Grippers are bolted to the end of a robot arm and changed often. This part links the last reducer to them. Datum: the reducer's output face, forward toward the gripper.

- Reducer output: 64 mm across, closed at its centre, eight M4 threads on a 51 mm circle, and a hole for a 4 mm dowel at 26 mm radius. Its fixed case, 88 mm across, ends 3 mm behind the datum.
- Gripper: ISO 9409-1-63-4-M6 at 14 mm. That is an 80 mm rim, a 40 mm centring recess, four M6 threads on a 63 mm circle and a 6 mm dowel hole on the same circle.
- Loads: 20 kg with its centre 100 mm ahead of the gripper's face; 73 N m about the axis in a peak.
- Turns at up to 610°/s, in coolant spray.
- 800 a year.

Frequent gripper changes wear threads and the centring recess, so I choose C45 steel over aluminium and accept the weight on such a small disc. The centring fits are round and share one axis, which makes it a turned part. It is drilled and tapped afterwards, then blackened.

From the datum forward it is 14 mm thick. Behind, a 2 mm collar reaches over the reducer's 64 mm output and centres the flange, still 1 mm clear of the fixed case.

Eight M4 screws hold it from the front. Their heads lie in 5 mm deep counterbores round the 40 mm recess, clear of the M6 threads and below the gripper's face. At peak torque each passes 73 / (8 × 0.0255) = 358 N, which friction under a tight M4 carries.

The M6 threads are 9 mm deep and end blind, so no coolant gets through them to the reducer. The recess is 6 mm deep. The 24 mm hole in its floor ends at the reducer's closed output, which stops the coolant there. The 4 mm dowel sets the angle only.

The model, in CadQuery:

```python
"""Tool flange.

Z points forward from the wrist's centre: the datum, the reducer's output face, is at z = 81 and the gripper's face at z = 95.
Sizes of castings and of J1 to J5 belong to other parts of the arm.
"""

import math
import cadquery as cq

WRIST = 95
DOWEL_ROOM = 0.5  # over the head of a dowel in its hole
MARK_W, MARK_L, MARK_DEPTH = 4, 20, 2
PITCH = {3: 0.5, 4: 0.7, 5: 0.8, 6: 1, 8: 1.25, 10: 1.5, 12: 1.75, 16: 2}
CLEARANCE = {3: 3.4, 4: 4.5, 5: 5.5, 6: 6.6, 8: 9, 10: 11, 12: 13.5, 16: 18}
COUNTERBORE = {3: 6.5, 4: 8, 5: 10, 6: 11, 8: 15, 10: 18, 12: 20}
J6_OUTPUT_D = 64
J6_OUTPUT = 81
FLANGE_D, FLANGE_RECESS, FLANGE_CIRCLE = 80, 40, 63  # ISO 9409-1-63-4-M6


def polar(radius, angle):
    return radius * math.cos(math.radians(angle)), radius * math.sin(math.radians(angle))


def ring(diameter, count, start=0):
    return [polar(diameter / 2, start + 360 * k / count) for k in range(count)]


def turned(profile):
    """A solid of revolution about Z through corners (diameter, z)."""
    return cq.Workplane("XZ").polyline([(d / 2, z) for d, z in profile]).close().revolve(360, (0, 0), (0, 1))


def blind_hole(d, depth, drill, deep):
    """A tapped or reamed hole down from the origin, with the drilled hole's full depth and point below it."""
    return turned([(0, 0), (d, 0), (d, -depth), (drill, -depth), (drill, -deep), (0, -deep - 0.18 * drill)])


FLANGE_PROFILE = [
    (FLANGE_D - 1, J6_OUTPUT - 2), (FLANGE_D, J6_OUTPUT - 1.5), (FLANGE_D, WRIST - 1), (FLANGE_D - 2, WRIST),
    (FLANGE_RECESS + 1, WRIST), (FLANGE_RECESS, WRIST - 0.5), (FLANGE_RECESS, WRIST - 6), (24, WRIST - 6),
    (24, J6_OUTPUT), (J6_OUTPUT_D, J6_OUTPUT), (J6_OUTPUT_D, J6_OUTPUT - 1.5), (J6_OUTPUT_D + 1, J6_OUTPUT - 2),
]
J6_SCREW_GRIP = 9

# Body with the counterbored holes for the J6 output screws
flange = (
    turned(FLANGE_PROFILE)
    .faces(">Z").workplane(origin=(0, 0, WRIST))
    .pushPoints(ring(51, 8, 22.5))
    .cboreHole(CLEARANCE[4], COUNTERBORE[4], WRIST - J6_OUTPUT - J6_SCREW_GRIP)
)

# Tapped holes and dowel hole for the tool
tool_hole = blind_hole(6, 9, 6 - PITCH[6], 9 + 2 * PITCH[6])
for x, y in ring(FLANGE_CIRCLE, 4, 45):
    flange = flange.cut(tool_hole.translate((x, y, WRIST)))
tool_dowel = blind_hole(6, 8, 5.8, 10)
flange = flange.cut(tool_dowel.translate((FLANGE_CIRCLE / 2, 0, WRIST)))

# Dowel hole in the face on the reducer
j6_dowel = blind_hole(4, 4 + DOWEL_ROOM, 3.8, 6 + DOWEL_ROOM).rotate((0, 0, 0), (1, 0, 0), 180)
flange = flange.cut(j6_dowel.translate((0, -26, J6_OUTPUT)))

# Zero mark: a notch that runs out through the rim
zero_mark = (
    cq.Workplane("XY", origin=(0, 0, J6_OUTPUT - 2))
    .pushPoints([polar(38 + MARK_L / 2, 45)])
    .slot2D(MARK_L + MARK_W, MARK_W, 45)
    .extrude(MARK_DEPTH)
)
flange = flange.cut(zero_mark)

result = flange
```
